Closes one end of a gripper's jaw channel against coolant. Datum: middle of the lower edge of the joint face, X outward, Z up.

- Housing end face: 27 mm high; M2.5 threads at Y ±14.5, Z 11.5; holes for 2 mm dowels at Y ±14.5, Z 2.5; an M3 thread at Y 0, Z 2.5, whose grub screw clamps a switch in the housing. The channel opens from Z 7 to the top, out to Y ±11.5 at the rails.
- Rails: ends at Y ±7.5 to ±11.5, Z 10.5 to 21.5. The cap must stop them when they are slid in.
- Jaw: at full travel its tail, 14 wide from Z 9.5 up, comes 0.5 mm past the joint.
- Cover plate on top at Z 27: needs M2.5 threads at X 3.5, Y ±13.5. Its gasket, 0.8 thick, reaches X 6.8 and Y ±15.8.
- Purge air up to 0.5 bar; IP64.
- 3,000 a year.

Loads are small, so threads and seals set the sizes. The cap is 8 mm thick, 35 wide and 27 high, milled from 7075 bar, tumbled and hard anodised. A casting die would not pay for so simple a block.

The joint face has a U-shaped gasket groove, 5 mm wide and 1.6 deep, round the channel's mouth. Inside it a pocket 16 mm wide and 2 deep clears the end of the jaw's tail by 1.5 mm. The 2.1 mm rib left between groove and pocket lies across the rails' ends and stops them.

Two dowels place the cap so that its top lies level with the housing, because the plate's gasket crosses the joint there. A 0.8 mm recess in the top takes that gasket and leaves a rim outside it. The screw heads sink 3.3 mm, which leaves 3.1 mm of metal under them where their holes pass through the groove.

The cap covers the switch's clamp screw at Y 0, Z 2.5, and a closed cap would have to come off before the screw could be turned. A 2 mm hole right through at that place lets in the 1.5 mm key. The hole overlaps the gasket, 3.4 mm wide, by 0.3 mm, so the gasket's designer is asked for a notch of 1.25 mm radius round it; 2.6 mm of gasket still seals above the M3 thread. The grub screw, M3 x 5, must be in the housing before the cap goes on, as it can't pass the 2 mm hole.

CAD program (FreeCAD, mm):

```python
"""End cap."""

import FreeCAD as App
import Part
from FreeCAD import Vector
from math import radians, sqrt, tan

BODY_H = 38.5
HEAD_L = 96
TOP = 65.5
END = HEAD_L / 2
LEAD_IN = 0.3
CAP_T, CAP_W, CAP_H, CAP_R, CAP_SCREW_Y, CAP_SCREW_Z, CAP_SINK = 8, 35, TOP - BODY_H, 3, 14.5, 11.5, 3.3
CAP_POCKET_W, CAP_POCKET_DEEP, CAP_POCKET_R, CAP_POCKET_Z = 16, 2, 2.6, 8.3
CAP_TRACK_W, CAP_TRACK_Z, CAP_TRACK_R = 25.2, 4.9, 3.5  # middle line of the cap gasket
CAP_GLAND_W = 5
CAP_GLAND_DEEP = 1.6
DOWEL_D, DOWEL_L, DOWEL_Z = 2, 6, 2.5
PLATE_END_SCREW_X = 51.5
PLATE_SCREW_Y = 13.5
TOP_GASKET_L = 110
TOP_GASKET_W = 32
TOP_GASKET_T = 0.8
RECESS_R = 3
SWITCH_Z = 41  # height of the switch's clamp screw in the housing
DOWN = Vector(0, 0, -1)
LEFT = Vector(-1, 0, 0)
RIGHT = Vector(1, 0, 0)
PITCH = {2.5: 0.45, 3: 0.5, 4: 0.7, 5: 0.8}
POINT = tan(radians(20)) / 2  # height of a 140 degree drill point for each mm of diameter
BOTH = (1, -1)


def sunk(at, way, d, depth, mouth=0):
    """Flat-bottomed holes, with a chamfered mouth if asked for."""
    tools = [Part.makeCylinder(d / 2, depth, p, way) for p in at]
    if mouth:
        tools += [Part.makeCone(d / 2 + mouth, d / 2, mouth, p, way) for p in at]
    return tools


def drilled(at, way, d, depth):
    """Holes that end in a drill point."""
    return sunk(at, way, d, depth) + [Part.makeCone(d / 2, 0, d * POINT, p + way * depth, way) for p in at]


def tapped(at, way, d, depth, drill_depth):
    """Threads at their full diameter, over their tapping holes."""
    return sunk(at, way, d, depth) + drilled(at, way, d - PITCH[d], drill_depth)


CAP_SCREWS = [Vector(0, j * CAP_SCREW_Y, CAP_SCREW_Z) for j in BOTH]
CAP_DOWELS = [Vector(0, j * CAP_SCREW_Y, DOWEL_Z) for j in BOTH]
CAP_HOLES = drilled(CAP_SCREWS, RIGHT, 2.7, CAP_T)
CAP_SINKS = sunk([Vector(CAP_T, p.y, p.z) for p in CAP_SCREWS], LEFT, 5, CAP_SINK)
CAP_KEY_HOLE = drilled([Vector(0, 0, SWITCH_Z - BODY_H)], RIGHT, 2, CAP_T)  # for the clamp screw's 1.5 mm key
CAP_DOWEL_SEATS = sunk(CAP_DOWELS, RIGHT, DOWEL_D, DOWEL_L / 2, LEAD_IN)  # 2 H7 for an m6 pin
CAP_DOWEL_PILOTS = drilled(CAP_DOWELS, RIGHT, DOWEL_D - 0.2, DOWEL_L / 2 + 0.7)
CAP_TOP_THREADS = tapped([Vector(PLATE_END_SCREW_X - END, j * PLATE_SCREW_Y, CAP_H) for j in BOTH], DOWN, 2.5, 5.5, 7)


def cut_holes(shape, *patterns):
    """Cuts hole patterns into a shape."""
    for tools in patterns:
        for tool in tools:
            shape = shape.cut(tool)
    return shape


def open_pocket(width, bottom, radius, top=CAP_H):
    """An outline on the end cap's inner face that runs out at the top, as (y, z)."""
    y = width / 2
    k = radius * (1 - sqrt(0.5))
    a, b = Vector(0, -y, top), Vector(0, -y, bottom + radius)
    c, d = Vector(0, radius - y, bottom), Vector(0, y - radius, bottom)
    e, f = Vector(0, y, bottom + radius), Vector(0, y, top)
    curves = [
        Part.LineSegment(a, b),
        Part.Arc(b, Vector(0, k - y, bottom + k), c),
        Part.LineSegment(c, d),
        Part.Arc(d, Vector(0, y - k, bottom + k), e),
        Part.LineSegment(e, f),
        Part.LineSegment(f, a),
    ]
    return Part.Face(Part.Wire([curve.toShape() for curve in curves]))


def cap_track(width):
    """A band round the channel's mouth, as (y, z)."""
    outer, inner = [
        open_pocket(CAP_TRACK_W + 2 * grow, CAP_TRACK_Z - grow, CAP_TRACK_R + grow)
        for grow in (width / 2, -width / 2)
    ]
    return outer.cut(inner)


cap = Part.makeBox(CAP_T, CAP_W, CAP_H, Vector(0, -CAP_W / 2, 0))
corners = [
    e for e in cap.Edges
    if abs(e.CenterOfMass.x - CAP_T) < 1e-4 and abs(e.CenterOfMass.z - CAP_H / 2) < 1e-4
]
cap = cap.makeFillet(CAP_R, corners)

# Top gasket's recess, cap gasket's groove, and a pocket for the jaw's tail; the rib between them stops the rails
recess = Part.makeBox(
    TOP_GASKET_L, TOP_GASKET_W, TOP_GASKET_T,
    Vector(-END - TOP_GASKET_L / 2, -TOP_GASKET_W / 2, CAP_H - TOP_GASKET_T),
)
corners = [e for e in recess.Edges if abs(e.CenterOfMass.z - (CAP_H - TOP_GASKET_T / 2)) < 1e-4]
cap = cap.cut(recess.makeFillet(RECESS_R, corners))
cap = cap.cut(cap_track(CAP_GLAND_W).extrude(RIGHT * CAP_GLAND_DEEP))
cap = cap.cut(open_pocket(CAP_POCKET_W, CAP_POCKET_Z, CAP_POCKET_R).extrude(RIGHT * CAP_POCKET_DEEP))
cap = cut_holes(cap, CAP_HOLES, CAP_SINKS, CAP_KEY_HOLE, CAP_DOWEL_PILOTS, CAP_DOWEL_SEATS, CAP_TOP_THREADS)

result = cap.removeSplitter()
Part.show(result)
```
